- Gives a small wooden waitress robot her face-on silhouette: neck, cheeks, curled hair and two buns.
- It stands upright in a slot 8.9 × 2.4 mm in a 2.5 mm thick shoulder deck. Datum: centre of that slot on the deck's top.
- The deck's top is 109 mm above ground, and the robot may be 165 mm high, so 56 mm is free above the datum.
- It must hold by its fit alone and be pushed in by a child's hand.
- Worst load considered: the toppled robot resting its 0.9 N weight on the crown, front to back.
- Keep it light, as it sits at the top of a toy that can tip.
- Indoor play; no sharp points.
- Make 20,000 a year.

Only the outline has to read as a head, so a single flat sheet is enough. I take 2.5 mm plywood, cut by laser: the curls cost cutting time but no tooling, and a solid head would put weight where it does most harm.

A 9 mm tab goes down 2.5 mm into the 8.9 mm slot. The neck is 13.8 mm wide, so its shoulders stop on the deck and set the height. The crown is 40 mm up, well inside the 56 mm available, and the hair is about 43 mm across.

The tab's root is the narrowest place. With 0.9 N on the crown, bending is 0.9 × 40 / 9.4 = 4 MPa.

Cheeks and curls are arcs, and the buns are smooth curves, so the free outline has no spikes.

The part in FreeCAD (millimetres):

```python
"""Head, drawn flat: y runs up from the deck's top and z from the rear face to the front. The slot's centre is at z = T / 2."""

import FreeCAD as App
import Part
from FreeCAD import Vector

T = 2.5  # sheet: set to each batch as measured; the deck's slot is cut 0.1 narrower
TAB = 9  # width of the tab
TAB_CHAMFER = 0.35
NECK_HALF = 6.9
NECK_H = 6.8
CHEEK = [(12.4, 8.6), (14.9, 12.9)]
CURLS = [((16.4, 13.2), (17.6, 14.3)), ((19.2, 15.8), (19.9, 18.2)), ((21.6, 21.5), (20.4, 24.6)), ((19.5, 26.9), (17.6, 28.4))]
BUN = [(19.7, 29.8), (20.7, 33.2), (19.3, 37.5), (16.2, 39.5), (13.6, 38), (12.9, 33.9)]
CROWN = 40


def mirrored(points):
    return [(-x, y) for x, y in points]


def tab(width, length):
    """A strip whose ends are tabs, with their corners broken to find the slots."""
    x, y, c = width / 2, length / 2, TAB_CHAMFER
    half = [(x - c, -y), (x, c - y), (x, y - c), (x - c, y)]
    points = [Vector(px, py, 0) for px, py in half + mirrored(half[::-1])]
    return Part.Face(Part.makePolygon(points + points[:1])).extrude(Vector(0, 0, T))


start = (NECK_HALF, NECK_H)
side = [Part.makeLine(Vector(NECK_HALF, 0, 0), Vector(*start))]
for middle, end in [CHEEK, *CURLS]:
    side.append(Part.Arc(Vector(*start), Vector(*middle), Vector(*end)).toShape())
    start = end
bun = Part.BSplineCurve()
bun.interpolate([Vector(*p) for p in [start, *BUN]])
side.append(bun.toShape())

other_side = [e.mirror(Vector(0, 0, 0), Vector(1, 0, 0)) for e in side]
crown = Part.Arc(Vector(*BUN[-1]), Vector(0, CROWN, 0), Vector(*mirrored(BUN)[-1])).toShape()
base = Part.makeLine(Vector(-NECK_HALF, 0, 0), Vector(NECK_HALF, 0, 0))

outline = Part.Wire([base, *side, crown, *other_side[::-1]])
head = Part.Face(outline).extrude(Vector(0, 0, T))

result = head.fuse(tab(TAB, 2 * T)).removeSplitter()
Part.show(result)
```
